- Closes the left wheel well of a patrol robot, so that the wheel throws no dust into the electronics.
- Datum: x from the robot's centreline, y (rearward) and z from the axle.
- Wheel: 200 mm diameter, x = 186 to 236.
- Inboard: a cheek with its outer face at x = 171, up to z = 110 and back to y = 114. It stays on the frame when the body shell is lifted off upward.
- Outboard: the aluminium shell's side, inner face at x = 210.6 at z = -11, sloping to 233 at z = 108.
- Ahead: the shell's front corner, inner face from x = 171, y = -150 to x = 242, y = -107.
- Below: a lip of the shell's side, top at z = -14, from y = 110 rearward and from x = 191 outward. Inboard of it lies the frame's base plate, top at z = -16, also from y = 110 rearward.
- The liner goes with the shell. It carries no load but the grit thrown at it.
- 100 a year.

With no load to carry, this is a cover, and it should be of the same metal as the aluminium shell so that it can be welded in and painted with it: 2 mm 5052, laser cut and bent.

An arc round the tyre would need rolling. Three flats and two 45-degree bends follow it nearly as well. The roof lies at z = 108, 8 mm over the tyre; the sloping flat passes it at 12 mm, and the rear wall stands at y = 112, also 12 mm off.

The outer edge follows the slanted side with 0.1 mm to spare and the front edge follows the corner with 0.2 mm, for a TIG seam. The inner edge stops at x = 171.5. Those 0.5 mm let the shell come down past the cheek, and are narrow enough to keep coarse grit out, but not fine dust. A wall that ended 3 mm above the lip, clear of the lip's bend, would stand 5 mm above the base plate inboard of it, and let in grit of up to that size, straight from the tyre. So the wall comes down to 0.3 mm above the lip and is TIG welded to it, with its outer corner cut off at 45 degrees to clear the bend. That leaves 2.3 mm over the base plate.

Self-adhesive foam tape, 9 mm wide and 3 mm thick, closes the two gaps that are left. It is stuck on after painting. One strip runs along the wall's foot, on its rear side, from the lip's edge to 1.5 mm past the inner edge. It stands 3.3 mm below the foot, so that the base plate squeezes it by 1 mm. The other runs along the inner edge, on the liner's wheel side, and stands 1.5 mm past that edge, so that the cheek squeezes it by 1 mm. It reaches out to x = 179, 7 mm short of the wheel, and slides down the cheek with the shell.

The cheek has gaps of its own: 2 mm under its lower edge, an opening 24 mm wide for the 20 mm axle, and about 3 mm between its upper front corner and the shell's front. The liner can't close them, so the cheek's designer is asked to seal all three with foam. Until then, dust and coarse grit still pass there.

CAD program (CadQuery, mm):

```python
"""Left liner. The origin lies on the floor, on the robot's centreline and 214 mm behind the axle: the axle is at y = -214, z = 100."""

import math
import cadquery as cq

SKIN = 2
NOSE_Y = -364
NOSE_X = 171
WAIST_X, WAIST_Z, CORNER_Y = 242, 255, -321
SKIRT_X = 210
SKIRT_Z = 86
CHIN_X = 169
WELL_Z, WELL_Y, WELL_SLOPE, WELL_FOOT, WELL_GAP = 208, -102, 62, 89, 0.5  # liners close the wheel wells against the chin's cheeks
SEAM = 0.15  # half the gap where two flanges of one sheet meet


def flank(x0, z0, x1, z1):
    """Where a slanted face stands at a height."""
    return lambda z: x0 + (x1 - x0) * (z - z0) / (z1 - z0)


side_x = flank(SKIRT_X, SKIRT_Z, WAIST_X, WAIST_Z)
corner_y = flank(NOSE_Y, NOSE_X, CORNER_Y, WAIST_X)


def well_liner():
    """Roof and rear wall of a wheel well, from the chin's cheek to side and nose."""
    inner, tip = CHIN_X + SKIN + WELL_GAP, side_x(WELL_Z) - 0.1
    roof_y, wall_z = WELL_Y - WELL_SLOPE, WELL_Z - WELL_SLOPE
    setback = SKIN * math.tan(math.radians(45 / 2))  # bent to an inside radius of one thickness
    drop = setback * math.sin(math.radians(45))
    length = WELL_SLOPE * math.sqrt(2)

    # outer ends of the slope and of the wall's top
    slope_top = side_x(WELL_Z - drop) - 0.1
    slope_bottom = side_x(wall_z + drop) - 0.1
    wall_top = side_x(wall_z - setback) - 0.1

    roof = (
        cq.Workplane("XY", origin=(0, 0, WELL_Z))
        .polyline([
            (inner, corner_y(inner) + 0.2),
            (tip, corner_y(tip) + 0.2),
            (tip, roof_y - setback),
            (inner, roof_y - setback),
        ])
        .close()
        .extrude(SKIN)
    )
    slope = (
        cq.Workplane(cq.Plane(origin=(0, roof_y, WELL_Z), xDir=(1, 0, 0), normal=(0, 1, 1)))
        .polyline([
            (inner, setback),
            (slope_top, setback),
            (slope_bottom, length - setback),
            (inner, length - setback),
        ])
        .close()
        .extrude(SKIN)
    )
    toe, sole = side_x(WELL_FOOT) - 0.1, SKIRT_Z + 2 * SEAM
    wall = (
        cq.Workplane("XZ", origin=(0, WELL_Y, 0))
        .polyline([
            (inner, wall_z - setback),
            (wall_top, wall_z - setback),
            (toe, WELL_FOOT),
            (toe - WELL_FOOT + sole, sole),  # welded to the skirt's lip, whose bend the cut corner clears
            (inner, sole),
        ])
        .close()
        .extrude(-SKIN)
    )

    upper_bend = (
        cq.Workplane("XZ", origin=(0, roof_y - setback, 0))
        .moveTo(inner, WELL_Z)
        .rect(slope_top - inner, SKIN, centered=False)
        .revolve(45, (slope_top, WELL_Z - SKIN), (inner, WELL_Z - SKIN))
    )
    lower_bend = (
        cq.Workplane("XY", origin=(0, 0, wall_z - setback))
        .moveTo(inner, WELL_Y)
        .rect(wall_top - inner, SKIN, centered=False)
        .revolve(45, (inner, WELL_Y - SKIN), (wall_top, WELL_Y - SKIN))
    )
    return roof.union(upper_bend).union(slope).union(lower_bend).union(wall)


result = well_liner()
```
